Two pistons work one above the other in an air cylinder, and something fixed must part their rooms. Take the shoulder in the cylinder as zero: it is a ledge from 32.6 to 34.5 mm diameter, with a 34.5 mm bore above it, and the cylinder's cap begins at 16.0. The upper piston, 31.7 mm across, fills 5.0 to 14.5 and lifts by 0.5; its 1.5 mm O-ring sits at 7.0 in a groove of 29.36 mm floor diameter. The lower piston's 7.9 mm rod passes through, with another 1.5 mm ring at 2.0 on a 5.56 mm floor. Under the upper piston there is up to 6.2 bar; the room below the part is vented, as is that above the upper piston. Temperature reaches 120 °C. Build rate: 800 a year.

A flat disc would need its own seal against the cylinder. A cup does not: its floor parts the rooms and its wall is the upper piston's bore, so the pressure stays inside one piece and the two moving rings close it.

The bores follow from the ring grooves: 32 mm for the piston and 8.2 for the rod squeeze the 1.5 mm rings by 12%. Both have 20° lead-ins where a ring enters. The floor is 4 mm thick, so the rod's ring stays in its bore over the whole lift.

At 6.2 bar the air presses the cup down on its shoulder with 0.62 × 751 = 466 N, about 7 MPa, so it needs no fastening. Its height of 15.8 leaves 0.2 mm under the cap, which can therefore seat on the cylinder without squeezing it.

The wall is 1.2 mm, with a hoop stress of 8 MPa. The cup is turned from 6061-T6 and anodised, to give the ring a hard running face.

The part in CadQuery (millimetres):

```python
"""Divider. A cup: its floor parts the two stages, and its wall is the upper piston's bore. The air holds it on its shoulder."""

from math import radians, tan
import cadquery as cq

BREAK, LEAD_IN, LEAD_ANGLE = 0.3, 0.8, 20       # broken edges; lead-ins that O-rings pass
SNUG, PLAY, CLEAR = 0.05, 0.1, 0.3              # off a shaft that centres, that slides, that must not touch
LIP_Z = 25
FOIL = 0.12
PLIES = 2
BONNET_T = 4.5
BONNET_NUT_HEX = 6
BONNET_NUT_SHANK = 7.2
COUPLING_H = 27.5
CYLINDER_H = 37
PISTON_BORE = 32
SHOULDER_Z = 10
DIVIDER_BORE = 34.5
CAP_SHANK = 11
DIVIDER_FLOAT = 0.2
DIVIDER_T = 4
ROD_D = 8
ROD_BORE = ROD_D - PLAY + CLEAR
FLARE = 2 * LEAD_IN * tan(radians(LEAD_ANGLE))
BONNET_Z = LIP_Z + PLIES * FOIL
BONNET_NUT_Z = BONNET_Z + BONNET_T
COUPLING_Z = BONNET_NUT_Z + BONNET_NUT_SHANK + BONNET_NUT_HEX
CYLINDER_Z = COUPLING_Z + COUPLING_H
DIVIDER_Z = CYLINDER_Z + SHOULDER_Z
CAP_Z = CYLINDER_Z + CYLINDER_H
DIVIDER_H = CAP_Z - CAP_SHANK - DIVIDER_FLOAT - DIVIDER_Z


def turned(*points):
    """Revolves a half section, given as (diameter, z)."""
    return (
        cq.Workplane("XZ")
        .polyline([(d / 2, z) for d, z in points])
        .close()
        .revolve(360, (0, 0, 0), (0, 1, 0))
    )


outside = DIVIDER_BORE - SNUG
divider = turned(
    (ROD_BORE + FLARE, 0),
    (outside - 2 * BREAK, 0),
    (outside, BREAK),
    (outside, DIVIDER_H),
    (PISTON_BORE + FLARE, DIVIDER_H),
    (PISTON_BORE, DIVIDER_H - LEAD_IN),
    (PISTON_BORE, DIVIDER_T),
    (ROD_BORE, DIVIDER_T),
    (ROD_BORE, LEAD_IN),
)

result = divider
```
